- Closes the battery case of a toy quadcopter for good, and guides the pack as a child pushes it up into the aircraft.
- Datum: centre line of the pack, Z from the aircraft's ball centre; mm.
- Case: opening 37.3 across its four flats, corners on a 19.95 radius. Walls inside it end at Z 17.33; its rim is at Z 18.38.
- Aircraft: floor from Z 18.4 to 19.5, with 2.2 holes at (10.6, 10.6) and (-10.6, -10.6).
- Plug: stands up through the lid to Z 25.4 at (-13.6, 8.1), 3.3 x 4.8, the last 4 mm in its socket, and needs 0.2 float. Its flange below, 4.2 x 7.4, pulls up on the lid when the pack comes off.
- Latch fingers of the case: on the X axis, 6.4 wide, inner faces at ±16.2; they need 1 mm to bend inward.
- Cell: top at Z 16.32, under a 1.5 foam pad that the lid must squeeze.
- 100,000 a year, never reopened.

The lid lies on the case's inner walls and ends flush with the rim, so it is a flat plate 1.05 mm thick. It is moulded in ABS, which takes solvent cement.

The plug stands 7 mm above the lid, so it reaches its socket first, and its float lets it find the way. Two dowels on the plate then enter the aircraft's floor and set the pack's place. They are 1.95 mm at the top for the 2.2 mm holes, 2.4 mm high, with chamfered tips. Set on opposite corners, they stop the pack turning as well as shifting.

The plug's opening is 3.7 x 5.2 mm: wide enough for it to float by 0.2 mm, but shorter than its flange, which therefore stays trapped when the pack is pulled off. Two notches, 7.2 mm wide, give the latch fingers their 1 mm of travel.

Over the cell 1 mm remains, so the foam is squeezed by a third and can still give if the cell swells. The underside is flat, and the mould parts there.

The part in build123d (millimetres):

```python
"""Cell lid."""

import functools
import math
from build123d import *

def sin(degrees):
    return math.sin(math.radians(degrees))


def cos(degrees):
    return math.cos(math.radians(degrees))


def polar(radius, degrees):
    return radius * cos(degrees), radius * sin(degrees)


BALL_R = 42.5
HEIGHT = 52
HINGE_CIRCLE = 39.7  # from the ball's centre to each hinge
HINGE_FROM_TOP = 38  # degrees down the body's sphere
HINGE_FROM_POD = 67  # degrees down the arm's sphere
FOLD = HINGE_FROM_TOP + HINGE_FROM_POD
SEAM_Z, HINGE_R = polar(HINGE_CIRCLE, HINGE_FROM_TOP)  # the shells part at the height of the hinges
KNUCKLE_Z, KNUCKLE_X = polar(HINGE_CIRCLE, -HINGE_FROM_POD)
ARM_Z = SEAM_Z - KNUCKLE_Z
CENTRE_Z = HEIGHT - BALL_R - ARM_Z  # ball's centre over the floor
DRAFT = 0.7
HUB_Z, BLADE_DROP = 19.2, 2.6  # top of the hub; the blades lie that far under it
BAY_Z = 18.4
PACK_R, PACK_WALL, LID_T, FOOT_RIM, BLADE_ROOM = 20.9, 0.95, 1.05, 0.6, 2.1  # its four flats lie that far from the folded blades' mean plane
CELL_Z = FOOT_RIM + PACK_WALL - CENTRE_Z
PACK_TOP = BAY_Z - 0.02
LID_Z = PACK_TOP - LID_T
LATCH_W = 6.4
LATCH_T = 1.0
LATCH_TRAVEL = 1.0
DOWELS, DOWEL_D, DOWEL_H = [(10.6, 10.6), (-10.6, -10.6)], 2, 2.4
POWER_AT = (-13.6, 8.1)
POWER_PLUG = (3.3, 4.8)
POWER_FLOAT = 0.2


def post(at, d, z0, z1, taper=DRAFT):
    """A boss or core pin of diameter d at z1 that thickens toward z0."""
    root = d / 2 + abs(z1 - z0) * sin(taper) / cos(taper)
    plane = Plane((*at, z0), z_dir=(0, 0, z1 - z0))
    return Solid.make_cone(root, d / 2, abs(z1 - z0), plane) if taper else Solid.make_cylinder(d / 2, abs(z1 - z0), plane)


def latch_face(z):
    """The outer face of a latch's finger."""
    return pack_side(CELL_Z) + (z - CELL_Z) * sin(DRAFT)


def pack_side(z, inset=0.0):
    """From the centre line to the pack's flats at that height; they run parallel to the folded propellers."""
    return (HUB_Z - BLADE_DROP - BLADE_ROOM - inset - z * cos(FOLD)) / sin(FOLD)


def pack_plan(z, inset):
    with BuildSketch() as plan:
        Circle(PACK_R - inset)
        Rectangle(2 * pack_side(z, inset), 2 * pack_side(z, inset), mode=Mode.INTERSECT)
    return plan.sketch


@functools.cache
def make_cell_lid():
    with BuildPart() as lid:
        with BuildSketch(Plane.XY.offset(LID_Z)):
            add(pack_plan(LID_Z, PACK_WALL + 0.05))
            with GridLocations(2 * PACK_R, 1, 2, 1):
                Rectangle(2 * (PACK_R - latch_face(LID_Z) + LATCH_T + LATCH_TRAVEL + 0.1), LATCH_W + 0.8, mode=Mode.SUBTRACT)
            with Locations(POWER_AT):
                Rectangle(*(size + 2 * POWER_FLOAT for size in POWER_PLUG), mode=Mode.SUBTRACT)
        extrude(amount=LID_T)
        add([post(at, DOWEL_D - 0.05, PACK_TOP, PACK_TOP + DOWEL_H, 0.5) for at in DOWELS])
        chamfer(lid.edges().group_by(Axis.Z)[-1], 0.4)
    return lid.part


result = make_cell_lid()
```
